This ring closes the front of a small centrifugal impeller in a robot vacuum's fan, so that air can't spill over the blades. Measure from the blades' front edges; forward is toward the intake.

- Seven ABS blades, backward swept, their front edges flat in one plane. They run from about radius 11.4 to 25.5 mm.
- A fixed intake tube, 27 mm outside diameter, ends 0.5 mm ahead of the blades. It grows out of a flat plate 2.5 mm ahead.
- The casing's nearest rib is at radius 27.7.
- 14,000 rpm, always one way, with frequent starts.
- It must centre itself on the impeller during joining, stay joined for life, and keep leakage back to the intake small.
- Fine dust passes the filter.
- 100,000 a year.

Leakage around the intake tube matters most. The shroud's short neck, 28.4 mm inside, surrounds the 27 mm tube with 0.7 mm of radial gap and overlaps it by 1.5 mm. Air has to turn twice to get back, and nothing rubs. The neck ends 0.5 mm from the plate.

From there a flat disc, 1.2 mm thick, covers the blades from radius 14.2 mm outward. At its rim a lip reaches 0.8 mm back over the blade tips, with an inside radius of 25.6 mm at its root, widening to 25.8 at the mouth. It centres the ring within about 0.1 mm as the weld closes, which helps the balance. Outside it measures 53.6 mm, about 0.9 mm clear of the casing's rib.

Spinning is no burden: at 39 m/s the hoop stress is 1,050 x 39², or 1.6 MPa.

ABS is chosen to match the blades, so the two can be welded ultrasonically at all seven edges. The ring is injection moulded and parted at the welding face, which keeps that face flat.

Flat on flat, though, the weld would be patchy and could let go at speed. So the welding face carries four concentric ridges of triangular section to start the melt, 0.3 mm high and 0.6 mm wide, at radii of 15, 18, 21 and 24 mm. They cross all seven blades however the ring is turned. Between the blades they stay standing, but are low beside passages 7.5 mm deep. Until they melt on the blades, the ring stands 0.3 mm off and the lip centres it only within about 0.2 mm; this closes to 0.1 mm as the ring sinks home.

The part in CadQuery (millimetres):

```python
"""Impeller shroud. z runs rearward from the front face of the plate that carries the intake tube; the blades' front edges lie at z = 4.5."""

import cadquery as cq

THIN = 2
FAN_EYE = 24
IMPELLER_D = 52
BLADE_Z = (4.5, 12)
SHROUD_LIP = 0.8
RIDGES, RIDGE_H = (15, 18, 21, 24), 0.3  # radii and height; their flanks slope at 45 degrees


def turned(profile):
    """Revolves a profile of (r, z) about z, all round."""
    return cq.Workplane("XZ").polyline(profile).close().revolve(360, (0, 0), (0, 1))


z, eye, tips = BLADE_Z[0], FAN_EYE / 2 + 2.2, IMPELLER_D / 2 - 0.4
shroud = turned([
    (eye, z),
    (tips, z),
    (tips + 0.2, z + SHROUD_LIP),
    (tips + 1.2, z + SHROUD_LIP),
    (tips + 1.2, z - 1.2),
    (eye + 1.2, z - 1.2),
    (eye + 1.2, THIN + 0.5),
    (eye, THIN + 0.5),
])
for r in RIDGES:  # they start the weld on the blades' edges, and are rooted 0.1 deep in the disc
    shroud = shroud.union(turned([(r - RIDGE_H - 0.1, z - 0.1), (r, z + RIDGE_H), (r + RIDGE_H + 0.1, z - 0.1)]))

result = shroud
```
